Three of these join the two side rails of a deck chair's seat frame, 448 mm apart, so 15,000 are needed a year. Each end enters a round-ended mortise, 28 mm along the side rail, 16 high and 20 deep, and is crossed there by a 5 mm peg 8 mm from the side rail's face. Two of the rails sit side by side, their centres 37 mm apart. Between them passes the folded end of a cloth sling, up to 3.3 mm thick, which an 18 mm rod behind the gap must hold. The cloth turns over one of the pair and pulls it along the frame's plane with up to 2.3 kN, spread over its length. The chair lives outdoors, in rain and salt air.

With 15,000 a year, one section for all three places pays: teak strip moulded to 32 x 22 mm with R5 corners, then sawn and tenoned at both ends. The 32 mm lies in the direction of the pull and leaves a 5 mm gap beside its twin, which passes the cloth but not the rod. The R5 corners also spare the cloth where it turns.

In bending, 2,300 x 448 / 8 over 3,460 mm3 is about 37 MPa; teak breaks at about 97. The rod's wedging comes on top and is to be tested. The tenons are 27.9 x 15.9 mm, which leaves 0.1 for glue, and 19.5 long so that the shoulders close before the tip touches bottom. A 1 mm chamfer leads them in. The 5.1 mm peg hole leaves 9 mm of tenon beyond it. Through that hole the mean shear is 1,150 N / 308 mm2 = 3.7 MPa.

The part in CadQuery (millimetres):

```python
"""Seat cross rail."""

import cadquery as cq

WIDTH = 600  # over the prop arms
THICK = 24  # of all side rails
GAP = 2  # between neighbouring frames
PROP_INSIDE = WIDTH - 2 * THICK
BACK_INSIDE = PROP_INSIDE - 2 * (GAP + THICK)
SEAT_INSIDE = BACK_INSIDE - 2 * (GAP + THICK)
CROSS_THICK, CROSS_R = 22, 5
WIDE = 32
MORTISE_WIDTH = 16
TENON_LENGTH, SHOULDER, TENON_PLAY, LEAD_IN = 19.5, 2, 0.1, 1
PEG_HOLE = 5.1
PEG_AT = 8  # from the shoulder


def mortise_size(width):
    return width - 2 * SHOULDER, MORTISE_WIDTH


def tenon_size(width):
    return [size - TENON_PLAY for size in mortise_size(width)]


def tenons(width, span):
    """The two tenons of a cross rail, each drilled for its peg."""
    peg = (
        cq.Workplane("XZ", origin=(0, 0, span / 2 + PEG_AT))
        .circle(PEG_HOLE / 2)
        .extrude(CROSS_THICK, both=True)
    )
    tenon = (
        cq.Workplane("XY", origin=(0, 0, span / 2))
        .slot2D(*tenon_size(width))
        .extrude(TENON_LENGTH)
        .faces(">Z")
        .chamfer(LEAD_IN)
        .cut(peg)
    )
    return tenon.union(tenon.mirror("XY"))


width = WIDE
span = SEAT_INSIDE

result = (
    cq.Workplane("XY")
    .box(width, CROSS_THICK, span)
    .edges("|Z")
    .fillet(CROSS_R)
    .union(tenons(width, span))
)
```
